The gear housing at the root of a prosthetic thumb needs a smooth cover under the hand's glove, 200 a year. Seen from the thumb's pivot, the housing is 12 mm wide, reaches 19.5 mm to the back and 16.5 mm down, and has an M1.6 thread in each side, 7 mm behind the pivot at its height; the thumb's shell begins 3 mm above the pivot, 16.8 mm wide and reaching 21.6 mm back. The cover swings 60° with the thumb, into a cup that is 19.6 mm wide inside, and must leave the front free for the fixed block on which the thumb turns.

The cover is a bulb-shaped shell, open toward the fixed block. Its largest width is 18.8 mm, which leaves 0.4 mm on each side in the cup. The walls are about 1.2 mm thick, and the inside stays clear of the housing all round.

At the top it ends 0.5 mm below the thumb's shell and is 17.4 mm wide there, so the two outlines nearly meet. The cover still stands out by 0.3 mm at each side and 0.2 mm at the back, so I round this edge by hand after printing, to keep the glove from catching on it.

Two bosses inside reach in to the housing's sides, so the screws clamp against solid metal and don't pull the thin walls in. Each has a 1.8 mm hole and a counterbore for the head, with 1.1 mm of plastic under it. With 1.4 mm there, a cap screw's head, 1.6 mm high, would stand out by about 0.15 mm at its upper edge, where the wall slopes in. The counterbore's floor is 0.3 mm deeper than that, so the whole head lies below the surface.

A rounded shell with bosses pointing inward would lock in a simple mould. At 200 a year I print it in PA12 powder, which is also tough enough for knocks.

The part in CadQuery (millimetres):

```python
"""Thumb fairing."""

import math
import cadquery as cq

HOUSING_W = 12
LUG_R = 3
BULB_SCREW = (7, 0)
SIDES = (-1, 1)
CLEAR = {1.6: 1.8}  # ISO 273


def section(z, x0, x1, y0, y1, mid, front, back):
    """A closed curve at height z; fullness 2 is an ellipse, 6 nearly a rectangle."""
    x, half, edges = (x0 + x1) / 2, (x1 - x0) / 2, []
    for high, power in ((y1 - mid, back), (y0 - mid, front)):
        turns = [k * math.pi / 400 for k in range(401)]
        fine = [cq.Vector(x + half * math.copysign(abs(math.cos(t)) ** (2 / power), math.cos(t)), mid + high * round(math.sin(t), 9) ** (2 / power), z) for t in turns]
        run = [0]
        for a, b in zip(fine, fine[1:]):
            run.append(run[-1] + (b - a).Length)
        spots = [(sum(r <= s for r in run) - 1, s) for s in (run[-1] * k / 14 for k in range(1, 14))]
        points = [fine[0], *(fine[i] + (fine[i + 1] - fine[i]) * ((s - run[i]) / (run[i + 1] - run[i])) for i, s in spots), fine[-1]]
        ways = [cq.Vector(0, way * high, 0).normalized() * (run[-1] / 14) for way in (1, -1)]
        edges.append(cq.Edge.makeSpline(points, tangents=ways, parameters=list(range(15)), scale=False))
    return cq.Wire.assembleEdges(edges)


def body(rows, count=24):
    """A smooth solid along z through the rows, lofted at even steps so that it doesn't bulge between them."""
    steps = [math.hypot(b[0] - a[0], max(abs(v - u) for u, v in zip(a[1:5], b[1:5]))) for a, b in zip(rows, rows[1:])]
    rates = [[(v - u) / h for u, v in zip(a, b)] for a, b, h in zip(rows, rows[1:], steps)]
    slopes = [rates[0], *([2 * p * q / (p + q) if p * q > 0 else 0 for p, q in zip(a, b)] for a, b in zip(rates, rates[1:])), rates[-1]]
    wires = []
    for i in range(count):
        s, k = i * sum(steps) / (count - 1), 0
        while k < len(steps) - 1 and s > steps[k]:
            s, k = s - steps[k], k + 1
        t, h = s / steps[k], steps[k]
        wires.append(section(*[(1 + 2 * t) * (1 - t) ** 2 * a + t * (1 - t) ** 2 * h * p + t * t * (3 - 2 * t) * b + t * t * (t - 1) * h * q
                               for a, b, p, q in zip(rows[k], rows[k + 1], slopes[k], slopes[k + 1])]))
    return cq.Solid.makeLoft(wires)


def limb(rows):
    """A symmetric body from rows of z, half width, front, back, widest line and the two fullnesses."""
    return cq.Workplane(obj=body([(z, -half, half, *rest) for z, half, *rest in rows]))


rows = [(-23, 3, -2, 6, 2, 2.5, 2), (-21.5, 6, -6, 11.5, 3, 3, 2), (-17.5, 8.2, -11, 17, 4, 4, 2.1), (-11, 9.4, -14, 20.8, 6, 5, 2.2), (-4, 9.4, -14, 22.1, 8, 5, 2.3),
        (LUG_R - 0.5, 8.7, -14, 21.8, 10, 5, 2.3)]
room = [(-21.6, 2.4, -1.5, 5.5, 2, 2.5, 2), (-20.2, 5.2, -6, 10.8, 3, 3, 2), (-16.8, 7.1, -11, 16, 4, 4, 2.1), (-10.7, 8.2, -14, 19.6, 6, 5, 2.3), (-4, 8.2, -14, 20.9, 8, 5, 2.3),
        (LUG_R, 7.6, -14, 20.6, 10, 5, 2.3)]

# open toward the fixed block
opening = (
    cq.Workplane("YZ", origin=(-12, 0, 0))
    .polyline([(-1, 5), (-1, -17), (0.5, -25), (-20, -25), (-20, 5)])
    .close()
    .extrude(24)
    .edges(cq.selectors.NearestToPointSelector((0, -1, -17)))
    .fillet(6)
)
fairing = limb(rows).cut(limb(room)).cut(opening)

for s in SIDES:
    seat = cq.Workplane("YZ", origin=(s * HOUSING_W / 2, *BULB_SCREW))
    fairing = fairing.union(seat.circle(4.6 / 2).extrude(s * 2.3))
    fairing = fairing.cut(seat.circle(CLEAR[1.6] / 2).extrude(s * 5))
    fairing = fairing.cut(seat.workplane(offset=s * 1.1).circle(3.4 / 2).extrude(s * 3.9))  # sinks the whole head

result = fairing
```
